This member stiffens the rear edge of a lifting deck and holds two round posts that keep crates from sliding into the console.

Its place is under a steel pan, 675.4 mm wide inside with 2.5 mm bend radii. Take the member's middle as the datum. The posts are 18 mm in diameter, stand at ±320 and rise through the pan; they are to be held from below. Two plates support the member, their outer faces at ±189.

Height is the difficulty. The ends of the lift's arms swing beneath it and come within 29 mm of the pan's underside. Lengthwise there is 40 mm.

Reckon with a quarter of the payload, 50 kg, standing on one end. Forty a year, for damp greenhouse use.

With only 29 mm before the arms strike, I lay a flat 30 x 20 x 2 tube on its wide side. It hangs 20 below the pan and leaves 9 for the arms' swing. A 35 mm square tube would be hit.

The load case is 490 N on an overhang of 335 - 189 = 146 mm, or 72 N m. On 1,020 mm³ that is 70 MPa, well inside what S235 bears.

The tube is sawn to 670, so its ends stay clear of the pan's bends. An 18 mm hole is drilled through both walls at each ±320. Each post is thus gripped at two levels 18 apart, which holds it upright, and it can be welded underneath, out of sight. The hole leaves 6 mm of the 30 mm width on either side, enough out here, where the bending has almost died away.

The model, in build123d:

```python
"""Deck rear tube."""

from build123d import *

SIDES = (1, -1)  # left, right
DECK_W = 680
REAR_TUBE = (30, 20, 2)
DECK_INSET = 5  # the frame stops short of the skin's bends
POST_D = 18
POST_X = 320


def box_section(size, plane=Plane.XZ):
    w, h, wall = size
    with BuildSketch(plane) as section:
        RectangleRounded(w, h, 2 * wall)
        RectangleRounded(w - 2 * wall, h - 2 * wall, wall, mode=Mode.SUBTRACT)
    return section.sketch


def tube(size, length):
    """A sawn length of box section along y, about its middle."""
    with BuildPart() as piece:
        extrude(box_section(size), amount=length / 2, both=True)
    return piece.part


with BuildPart() as bar:
    add(tube(REAR_TUBE, DECK_W - 2 * DECK_INSET))
    with Locations(*[(0, s * POST_X, REAR_TUBE[1] / 2) for s in SIDES]):
        Hole(POST_D / 2)

result = bar.part
```
